Each generator has two of these, one inside each coil, so the workshop needs 400 a year. They lead magnetic flux from a horseshoe magnet to a steel yoke that spins at 900 turns a minute.

Heights are from the yoke's face:
- The bobbin's bore is 10 and its length 33.8; it must be held against the yoke without keeping this piece from seating there.
- An M4 x 12 countersunk screw comes through the 6 mm yoke on the axis.
- The magnet's face is at 36.9. The rotor can move 0.2 towards it, and at least 0.5 mm of air must remain; less air means more voltage.
- This piece's axis is 21 mm from the rotor's; the magnet's leg covers radii from 10 to 30.
- A wound coil weighs about 73 g.
- Dry indoor air.

Flux wants a thick, unbroken path with a short air gap, in a steel that gives up its magnetism easily. Mild steel S235 does that at low cost, and blackening protects it.

The shank is 9.9 mm, which nearly fills the bobbin's bore, and 34.0 long. That is 0.2 more than the bobbin, so steel seats on steel at the yoke and glue takes up the slack. A 14 mm head, 2 mm thick, keeps the bobbin on and spreads the flux at the gap. It covers radii from 14 to 28, inside the magnet's leg.

The top ends at 36.0, which leaves 0.9 mm of air, or 0.7 when the rotor is drawn over. The screw enters 6 mm, and the thread is 7.5 deep.

Core and coil together pull outwards with about 0.096 kg x 186 m/s² = 18 N, little for an M4 screw. The piece is turned and tapped, then chucked again to finish the pole face.

The model, in OpenSCAD:

```openscad
// Core.

$fn = 96;

CASE_W = 130;
WALL = 12;
INNER_Y = CASE_W / 2 - WALL;
PITCH = [[2.5, 0.45], [3, 0.5], [4, 0.7], [5, 0.8], [6, 1]];
SHIM_T = 0.5;  // room between frame and front wall, filled by a shim ring that is stuck on the bar
BAR_T = 8;
// inner faces of the back and the front bar
FRAME_Y = INNER_Y - BAR_T;
FRONT_Y = SHIM_T + BAR_T - INNER_Y;
SPAN = FRAME_Y - FRONT_Y;
YOKE_AT = 37;
YOKE_T = 6;
MAGNET_T = 9.6;
CORE_D = 10;
SHOE_D = 14;
SHOE_T = 2;
AIR_GAP = 0.9;
CORE_TAP = 7.5;
COIL_AT = YOKE_AT + YOKE_T;
COIL_L = SPAN - MAGNET_T - AIR_GAP - SHOE_T - COIL_AT;

eps = 0.01;

// A blind thread, up from z = 0.
module tapped(d, deep) {
    pitch = lookup(d, PITCH);
    translate([0, 0, -eps]) {
        cylinder(d = d, h = deep + eps);
        cylinder(d = d - pitch, h = deep + 3 * pitch + eps);
    }
}

module core() {
    difference() {
        union() {
            cylinder(d = CORE_D - 0.1, h = COIL_L + eps);
            translate([0, 0, COIL_L])
                cylinder(d = SHOE_D, h = SHOE_T);
        }
        tapped(4, CORE_TAP);
    }
}

core();
```
